Please design the pin by which a hand lever pushes the cross stage of a mask aligner sideways, 20 mm each way.

Heights are from the lever's top face. The lever is 5 mm thick, has an M6 x 0.75 thread right through it, and swings 1 mm above the base. The stage plate's underside is 10 mm up. In it is a slot 8 mm wide, 38 mm long and 9 mm deep, in which the pin slides and turns. Any play here is felt at the knob.

The worst load comes when a user leans on the knob with 50 N at the end of travel. The knob is 230 mm from the lever's pivot and the pin then works on an arm of 41 mm, so the slot pushes it sideways with 280 N. Thirty a year, for a clean room at 20 to 25 °C.

This is a stepped round with a thread, so it is turned from bar. The upper part is 7.95 mm in diameter, a running fit in the 8 mm slot. It is 16.5 mm long, so it enters the slot by 6.5 mm and stays 2.5 mm clear of the floor.

The M6 x 0.75 end is 4.8 mm long and so can't come through the lever and scrape the base. An undercut behind the shoulder lets the pin seat flat.

That undercut, 4.95 mm across, is the weakest place. The push acts halfway up the engaged length, 14.75 mm above the undercut's lower end: 280 × 14.75 / 11.9 mm³ gives about 350 MPa if the shoulder's seat takes no share. Mild steel would yield at 235 MPa, so the pin is 42CrMo4, heat treated as bought. A 1.2 mm screwdriver slot in the top drives it, since the round shank offers no grip. It is blackened.

CAD program (CadQuery, mm):

```python
"""X lever pin."""

import cadquery as cq

RUN = 0.05  # play of a running fit, off the shaft
CROSS_Z = 64
LEVER_Z = 49
LEVER_T = 5
LEVER_PIN = 8


def relief(d, shoulder, way, pitch):
    """The undercut of an outside thread that runs that way from a shoulder."""
    width = max(2 * pitch, 1.5)
    return (
        cq.Workplane("XY", origin=(0, 0, shoulder))
        .circle(d / 2)
        .circle(d / 2 - 0.7 * pitch)
        .extrude(way * width)
    )


def lever_pin(plate_z):
    """Screwed into a lever; its end runs in the slot under a plate."""
    length = plate_z + 6.5 - LEVER_Z - LEVER_T
    thread = cq.Workplane("XY").circle(6 / 2).extrude(-4.8).faces("<Z").chamfer(0.7)
    pin = cq.Workplane("XY").circle((LEVER_PIN - RUN) / 2).extrude(length).faces(">Z").chamfer(0.5)
    slot = cq.Workplane("XY", origin=(0, 0, length)).rect(LEVER_PIN, 1.2).extrude(-1.5)
    return pin.union(thread).cut(relief(6, 0, -1, 0.75)).cut(slot)


result = lever_pin(CROSS_Z)
```
